- Links the front and rear legs on one side of a drone's landing gear. At its middle it carries a cross tube that ties both sides together.
- The legs' axes are 236 mm apart. Each carries a clamped socket facing the other: 14.1 mm bore, 16 mm deep, floor 14 mm from the leg's axis.
- A third clamp of the same bore sits round the rail's middle. A 3 mm spring pin, driven from the side away from the cross tube, must stop it from sliding or turning.
- In a 3 g landing the legs spread and the cross tube holds them back, pulling the rail's middle sideways with up to 215 N.
- Exposed to mud and spray residue.
- 400 a year.

The rail is a beam with a sideways pull at its middle. Over 236 mm, 215 N gives 215 × 236 / 4 = 12.7 N m.

I use drawn 6061-T6 tube, 14 mm outside to suit the sockets, with a 1.5 mm wall. The pin hole lies in the plane of bending at the point of highest moment, and it leaves about 133 mm³ of section modulus. The stress there is 95 MPa, against a yield of about 240 MPa.

The tube is 207 mm long, 1 mm less than the distance between the socket floors, so each end has 0.5 mm of play and 15.5 mm of grip. One 3 mm hole goes through one wall at 103.5 mm, for the middle clamp's pin.

The ends stay undrilled. The sockets grip them by friction, which together with the play lets the rail take up small errors between the two leg frames. A rail of the full 208 mm can't do so where the legs stand too close or the cut is long, as both its ends already touch the floors.

The model, in FreeCAD:

```python
"""Side rail."""

import FreeCAD as App
import Part
from FreeCAD import Vector

GEAR_D, GEAR_WALL = 14, 1.5
HOOP_Y = 118
TEE_FLOOR = 14
GEAR_PIN_D = 3
RAIL_PLAY = 0.5  # from each end to its socket's floor, for errors between the leg frames
RAIL_L = 2 * (HOOP_Y - TEE_FLOOR - RAIL_PLAY)
RAIL_PINS = [RAIL_L / 2]


def tube(d, wall, length):
    return Part.makeCylinder(d / 2, length).cut(Part.makeCylinder(d / 2 - wall, length))


length = RAIL_L
places = RAIL_PINS

piece = tube(GEAR_D, GEAR_WALL, length)
for z in places:
    piece = piece.cut(Part.makeCylinder(GEAR_PIN_D / 2, GEAR_D, Vector(-GEAR_D, 0, z), Vector(1, 0, 0)))

result = piece
Part.show(result)
```
